The drum is the fixed housing of a tool swivel. It carries 120 N, and its stops take up to 180 N. Grit is about; 25 a year.

Datum: base plate and swivel axis, 0° to the right.
- Base: six M6 from below on a 275 circle from 15°, 5 mm dowels at 60° and 300°.
- Bearing: outer ring 150 x 16, underside 35.2 up, held by a ring with six M4 on 164.
- Turning inside: a brake disc of radius 125.5, 5 up.
- Platter above: underside 63 up, lip 290 inside, reaching down to 59.
- Two stops, M5 at radius 112.5, seated 51 up, at -1.9° and -104.1°.
- Spring plunger M8 x 16, from above, 120° on the 275 circle, adjustable from below.
- From outside: a caliper 24 wide, 20 high, at 0°; a read head 36 wide, 24 high, at 217°. The latter's cover has M3 screws ±11° away, 24 and 36 up.

Everything here refers to one axis, so the drum is turned from a 6061 ring blank, underside first, then drilled and notched on the mill.

It is a wall with an inner web. The wall is 288 outside, 1 mm inside the platter's lip, which covers the gap against grit. The 262 bore clears the brake disc by 5.5 mm. That leaves 13 mm of wall, with the 275 circle in its middle for base screws, dowels and plunger. The top is 62 up, 1 mm under the platter.

The web runs from 29 to 51, so the stops sit on it directly. Its bearing seat is 15.8 deep for a 16 mm ring, which stands 0.2 proud for the clamp ring to press. A land of 142 bore supports the outer ring only.

Caliper and read head enter by notches 26 and 44 wide. Both are 28 high and end below the web. One dowel hole is round and the other a slot. A 6 mm hole lets a screwdriver reach the plunger.

The model, in FreeCAD:

```python
"""Drum."""

import math
import FreeCAD as App
import Part
from FreeCAD import Vector

DRUM_D = 288
DRUM_H = 62
DRUM_BORE, DRUM_WEB, DRUM_PCD, DRUM_SCREW_ANGLE, NOTCH_H = 262, (29, 51), 275, 15, 28
RING_D = 150
RING_Z = 35.2
OUTER_LAND = 142
OUTER_CLAMP_PCD = 164
SWING = 90
STOP_R = 112
STOP_PIN_ANGLE = -8
STOP_PIN_D = 6
STOP_D = 18
STOP_THROW = 0.5
STOP_LEAD = 2 * math.degrees(math.asin((STOP_PIN_D + STOP_D) / 4 / STOP_R))
STOP_ANGLES = (STOP_PIN_ANGLE + STOP_LEAD, STOP_PIN_ANGLE - SWING - STOP_LEAD)
DETENT_ANGLE = 120
PLUNGER_L = 16
PORT_ANGLE = 217
PORT_Z = 30
PORT_SCREW_ANGLE = 11
PORT_SCREW_Z = 6
PORT_W = 44
CALIPER_W = 24
PITCH = {3: 0.5, 4: 0.7, 5: 0.8, 6: 1, 8: 1.25}
LEAD_IN = 0.5
DOWEL_PLAY, DOWEL_SLOT = 0.02, 2  # oversize of a dowel's slip hole; the second dowel enters a slot that is so much longer
DOWEL_DEPTH = {4: 7, 5: 9}  # of hole and slot, by diameter
UP = Vector(0, 0, 1)
DOWN = Vector(0, 0, -1)
BOTH = (-1, 1)


def polar(r, angle, z=0):
    return Vector(r * math.cos(math.radians(angle)), r * math.sin(math.radians(angle)), z)


def bolt_circle(pcd, z, start=0, count=6):
    return [polar(pcd / 2, start + 360 * k / count, z) for k in range(count)]


def level(points, z):
    return [Vector(p.x, p.y, z) for p in points]


def turned(*steps):
    """Revolves a closed outline of (diameter, z) about Z."""
    points = [Vector(d / 2, 0, z) for d, z in steps]
    half = Part.Face(Part.makePolygon(points + points[:1]))
    return half.revolve(Vector(0, 0, 0), UP, 360)


def drill(d, depth, way, points):
    return [Part.makeCylinder(d / 2, depth, p, way) for p in points]


def blind(d, depth, way, points):
    """A drilled hole that ends in the drill's point."""
    tip = d / 2 * math.tan(math.radians(20))
    return drill(d, depth, way, points) + [Part.makeCone(d / 2, 0, tip, p + way * depth, way) for p in points]


def tap(m, depth, way, points):
    """A blind thread, drilled three pitches deeper."""
    return drill(m, depth, way, points) + blind(m - PITCH[m], depth + 3 * PITCH[m], way, points)


def ream(d, depth, way, points):
    """A blind reamed hole for a dowel."""
    return drill(d, depth, way, points) + blind(round(d - 0.2, 1), depth + 1, way, points)


def hole_and_slot(d, way, points):
    """The slip side of two dowels: the first locates in a reamed hole, the second only clocks, in a slot."""
    (first, second), depth = points, DOWEL_DEPTH[d]
    r = (d + DOWEL_PLAY) / 2
    along = (second - first).normalize()
    across = way.cross(along) * r
    a = second - along * (DOWEL_SLOT / 2)
    b = second + along * (DOWEL_SLOT / 2)
    slot = Part.Wire([
        Part.LineSegment(a - across, b - across).toShape(),
        Part.Arc(b - across, b + along * r, b + across).toShape(),
        Part.LineSegment(b + across, a + across).toShape(),
        Part.Arc(a + across, a - along * r, a - across).toShape(),
    ])
    return ream(d + DOWEL_PLAY, depth, way, [first]) + [Part.Face(slot).extrude(way * depth)]


DRUM_DOWELS = [polar(DRUM_PCD / 2, a) for a in (60, 300)]
STOP_SCREWS = [polar(STOP_R + STOP_THROW, a) for a in STOP_ANGLES]
PORT_SCREWS = [(s * PORT_SCREW_ANGLE, t * PORT_SCREW_Z) for s in BOTH for t in BOTH]

low, high = DRUM_WEB
drum = turned((DRUM_BORE, 0), (DRUM_D, 0), (DRUM_D, DRUM_H - 1), (DRUM_D - 2, DRUM_H), (DRUM_BORE, DRUM_H), (DRUM_BORE, high),
              (RING_D + 2 * LEAD_IN, high), (RING_D, high - LEAD_IN), (RING_D, RING_Z), (OUTER_LAND, RING_Z), (OUTER_LAND, low), (DRUM_BORE, low))
drum = drum.cut(tap(6, 12, UP, bolt_circle(DRUM_PCD, 0, DRUM_SCREW_ANGLE)))
drum = drum.cut(hole_and_slot(5, UP, DRUM_DOWELS))
drum = drum.cut(tap(4, 10, DOWN, bolt_circle(OUTER_CLAMP_PCD, high)))
drum = drum.cut(tap(5, 11, DOWN, level(STOP_SCREWS, high)))
drum = drum.cut(tap(8, PLUNGER_L + 2, DOWN, [polar(DRUM_PCD / 2, DETENT_ANGLE, DRUM_H)]))
drum = drum.cut(drill(6, DRUM_H, UP, [polar(DRUM_PCD / 2, DETENT_ANGLE)]))  # a screwdriver sets the plunger from below
for angle, width in ((0, CALIPER_W + 2), (PORT_ANGLE, PORT_W)):  # caliper and read head go in from outside
    notch = Part.makeBox(DRUM_D, width, NOTCH_H, Vector(0, -width / 2, 0))
    notch.rotate(Vector(0, 0, 0), UP, angle)
    drum = drum.cut(notch)
for turn, z in PORT_SCREWS:
    drum = drum.cut(tap(3, 6, polar(-1, PORT_ANGLE + turn), [polar(DRUM_D / 2, PORT_ANGLE + turn, PORT_Z + z)]))

result = drum
Part.show(result)
```
